- Ties the two sides of a router's base frame together and carries its wooden table.
- The side members' inner faces are 955 mm apart. The frame lies on a bench, which may support this part too.
- Table panels rest on it 20 mm above the bench. M5 screws come down into it at 27.5 and 447.5 mm each side of its middle.
- At four of the six positions, an M5 screw enters each end on the centre line, 10 mm above the bench, and reaches 11 mm in.
- At the front and rear positions, corner plates hold it instead, by M5 screws into its outer face 10 and 30 mm from each end.
- Load: the panels' weight and 50 N from the cutter.
- Dry room, wood dust. 3,000 a year.

The bench takes the load, so this part mainly has to hold screws from three directions. A 20 x 20 slotted extrusion in 6063-T6 does that with no drilling across it: the top slot takes the table's nuts, a side slot takes the corner plates' nuts, and the core takes the end screws.

The 20 mm height sets the panels at their level while the underside lies on the bench. The length is 955 mm, sawn square, because the cut ends set the spacing of the frame's sides.

Both ends are tapped M5, 16 deep, which leaves 5 mm beyond the 11 mm that the screws reach. The front and rear members don't use these threads, but tapping all six keeps them one part, and any of them fits any position.

CAD program (OpenSCAD, mm):

```openscad
// Cross member. Its length runs along z, with the origin at its middle; its four long sides are alike, so any of them can lie on the bench.

$fn = 96;
eps = 0.01;

CORE = 4.2;
CELL = 20;
CELL_R = 1.5;
MOUTH = 9.2;
THROAT = 6.2;
LIP = 1.8;
POCKET_W = 11;
SLOT_FLOOR = 6;
SLOT_DEPTH = 6;
END_THREAD = 16;
END_BORE = 5;
RAIL_X = 487.5;
CROSS_L = 2 * RAIL_X - CELL;

// Flat-bottomed hole, down from the origin.
module bore(d, depth) {
    translate([0, 0, -depth])
        cylinder(d = d, h = depth + eps);
}

module slot() {
    face = CELL / 2;
    core = CELL / 2 - SLOT_DEPTH;
    knee = core + (POCKET_W - SLOT_FLOOR) / 2;
    half = [
        [MOUTH / 2, face + eps],
        [MOUTH / 2, face],
        [THROAT / 2, face - (MOUTH - THROAT) / 2],
        [THROAT / 2, face - LIP],
        [POCKET_W / 2, face - LIP],
        [POCKET_W / 2, knee],
        [SLOT_FLOOR / 2, core]
    ];
    polygon(concat(half, [for (i = [len(half) - 1 : -1 : 0]) [-half[i][0], half[i][1]]]));
}

// The section: a slot in each outer face of a cell, a core in its middle.
module v_slot() {
    difference() {
        offset(r = CELL_R)
            square(CELL - 2 * CELL_R, center = true);
        for (turn = [0 : 90 : 270])
            rotate(turn) slot();
        circle(d = CORE);
    }
}

difference() {
    linear_extrude(height = CROSS_L, center = true)
        v_slot();
    for (turn = [0, 180])
        rotate([turn, 0, 0])
            translate([0, 0, CROSS_L / 2])
                bore(END_BORE, END_THREAD);
}
```
